- Lower side member of a machine frame, just above the floor, from a tall post to a short pedestal.
- It fits between a 10 mm end plate on the post and the pedestal's face, 3,355 mm apart. Both joints are permanent.
- Datum: the face at the post's end plate. A cross member meets the rail's inner side 3,255 mm along. Its end plate is 120 mm high and has two M12 clearance holes at mid-height, 58 mm either side of that point.
- The cross member brings about 1.2 kN from a pump unit. The pump's shelf, welded on top of the cross member, also rests on the rail's top from 2,775 to 3,285 mm along; the pump's middle is 3,005 mm along.
- Fitters step on the rail: 1 kN anywhere, with 2 mm of sag at most.
- Indoors, on an uneven hall floor that it must not touch.
- 60 a year.

A step in the middle of the span is the worst single load. The pump's load comes in near the pedestal, through the cross member's bolts and the shelf: taken at the pump's middle, 350 mm from the pedestal, 1.2 kN bends the rail with 0.38 kNm, against 0.84 kNm for the step. I choose S235 tube, 60 x 120 x 5, on edge. With I = 2.87 million mm⁴ and ends free to turn, 1 kN at mid-span gives 1.31 mm of sag and about 18 MPa. The pump adds 0.48 mm and 4 MPa there, and the rail's own 43 kg 0.34 mm and 4 MPa, which makes 2.13 mm and 26 MPa: over the 2 mm. But the ends are welded. If the pedestal let its end not turn at all, it would hold it with 1.2 kNm and leave 0.8 mm of sag; an eighth of that, 0.15 kNm, already brings the sag to 1.96 mm, and the weld to the pedestal's face gives more than that. The 120 mm height also matches the cross member's end plate.

The tube is sawn square to 3,355 mm and drilled in a jig. Two holes go through both walls at mid-height, 3,197 and 3,313 mm from the post end.

They are 20.3 mm, not 13.5, because M12 bolts tightened across a hollow tube would pull its walls in. Each hole takes a 20 mm steel sleeve, welded in, that carries the clamping force from wall to wall. The rail is painted after welding.

The part in build123d (millimetres):

```python
"""Far base rail. It is drawn along z from its post end at z = 0; y is up and -x is its inner side. PEDESTAL_X, RAIL_X and CROSS_X count from the post's middle, 125 mm before that end."""

from build123d import *

SIDES = (-1, 1)
PLATE_T = 10
CRUSH = {8: (14, 2.5), 10: (16, 2.5), 12: (20, 3), 16: (24, 3)}  # sleeves welded into a hollow section where a bolt passes through it
CRUSH_HOLE = {d: outside + 0.3 for d, (outside, _) in CRUSH.items()}
POST_W = 230
SIDE_RAIL = (60, 120, 5)
PEDESTAL = (200, 120, 6)
PEDESTAL_X = 3580
RAIL_X = (POST_W / 2 + PLATE_T, PEDESTAL_X - PEDESTAL[0] / 2)
CROSS_X = 3380
CROSS_BOLTS = 116
X, Y, Z = Vector(1, 0, 0), Vector(0, 1, 0), Vector(0, 0, 1)
UP = (Align.CENTER, Align.CENTER, Align.MIN)


def at(origin, z_dir=Z, x_dir=None):
    """A place: where a piece's origin lies and which way its z and x point."""
    return Plane(origin, x_dir=x_dir or (Y if abs(Vector(z_dir).X) > 0.9 else X), z_dir=z_dir).location


def grid(w, h, x=0, y=0):
    """The corners of a rectangle about (x, y); two points if a side is 0."""
    return sorted({(x + i * w / 2, y + k * h / 2) for i in SIDES for k in SIDES})


def boss(d, length, *starts, way=Z, mode=Mode.ADD):
    """Round bosses on the open part."""
    with Locations(*[at(start, way) for start in starts]):
        Cylinder(d / 2, length, align=UP, mode=mode)


def bore(d, depth, *starts, way=Z):
    """Holes in the open part."""
    boss(d, depth, *starts, way=way, mode=Mode.SUBTRACT)


def hollow(w, h, wall):
    """The section of a cold-formed rectangular tube."""
    with BuildSketch() as section:
        RectangleRounded(w, h, 2 * wall)
        RectangleRounded(w - 2 * wall, h - 2 * wall, wall, mode=Mode.SUBTRACT)
    return section.sketch


def base_rail(*tapped):
    w, _, wall = SIDE_RAIL
    with BuildPart() as rail:
        extrude(hollow(*SIDE_RAIL), RAIL_X[1] - RAIL_X[0])
        bore(CRUSH_HOLE[12], w, *[(-w / 2, 0, x - RAIL_X[0]) for x, _ in grid(CROSS_BOLTS, 0, CROSS_X)], way=X)
        for x, up in tapped:
            bore(5, wall, (-w / 2, up, x - RAIL_X[0]), way=X)
    return rail.part


result = base_rail()
```
